- Lets an operator set the drag of a cover-tape roll by finger, and keeps the setting.
- It runs on a stainless M8×1.25 thread at the free end of a fixed spindle.
- It bears on a compression spring of 15 mm outside diameter and 2.2 N/mm, which pushes back with 9 to 31 N over 10 mm of adjustment.
- One newton more of spring force adds about 0.007 N·m of drag.
- A hub with a 50 mm bore must pass over it when the roll is changed.
- Touched daily, wiped with alcohol; 150 a year.

Stainless on stainless tends to seize, so the nut is brass, turned from bar and nickel-plated against fingermarks and alcohol.

One turn moves it 1.25 mm: 1.25 × 2.2 = 2.8 N, or about 0.02 N·m of drag, fine enough to set by feel. The thread goes through the whole 20 mm length, so the nut sits straight on the spindle. The spring's push loads the thread all the time, and its friction holds the setting without a locknut.

A flange 20 mm across and 4 mm thick takes the 15 mm spring. After a 14 mm waist comes the grip, 22 mm across and 11 mm long. Eight flutes, cut 0.8 mm deep with a 5 mm cutter, give the fingers hold. Everything passes easily through the 50 mm hub.

The model, in build123d:

```python
"""Brake nut."""

import math
from build123d import *

UP = Rot(0, 0, 0)
SINKING = (Align.CENTER, Align.CENTER, Align.MAX)


def at(way, *points):
    """Places at the points, with z turned that way."""
    return [Pos(*point) * way for point in points]


def around(radius, count, z=0, start=0):
    """Points on a bolt circle."""
    return [(radius * math.cos(a), radius * math.sin(a), z) for a in (math.radians(start + 360 * k / count) for k in range(count))]


def drill(places, d, depth):
    with Locations(*places):
        Cylinder(d / 2, depth, align=SINKING, mode=Mode.SUBTRACT)


def outline(points, plane=Plane.XY):
    """A sketch through the corners; a third number rounds that corner."""
    corners = [p[:2] for p in points]
    turn = sum(a[0] * b[1] - b[0] * a[1] for a, b in zip(corners, corners[1:] + corners[:1]))
    with BuildSketch(plane) as sketch:
        Polygon(*(corners if turn > 0 else corners[::-1]), align=None)
        for x, y, radius in (p for p in points if len(p) == 3):
            fillet(sketch.vertices().sort_by_distance((x, y, 0))[0], radius)
    return sketch.sketch


def stepped(start, *steps, bore=0, ends=(0.5, 0.5)):
    """Half section of a turned piece: from z = start, each step is a diameter and the z where it ends. Both ends are chamfered."""
    points, z = [], start
    for d, end in steps:
        points += [(d / 2, z), (d / 2, end)]
        z = end
    (r0, _), (r1, _), (c0, c1) = points[0], points[-1], ends
    first = [(r0 - c0, start), (r0, start + c0)] if c0 else points[:1]
    last = [(r1, z - c1), (r1 - c1, z)] if c1 else points[-1:]
    return outline([(bore / 2, start), *first, *points[1:-1], *last, (bore / 2, z)], Plane.XZ)


with BuildPart() as part:
    revolve(stepped(0, (20, 4), (14, 9), (22, 20), bore=8), Axis.Z)
    drill(at(UP, *around(12.7, 8, 20)), 5, 11)  # flutes

result = part.part
```
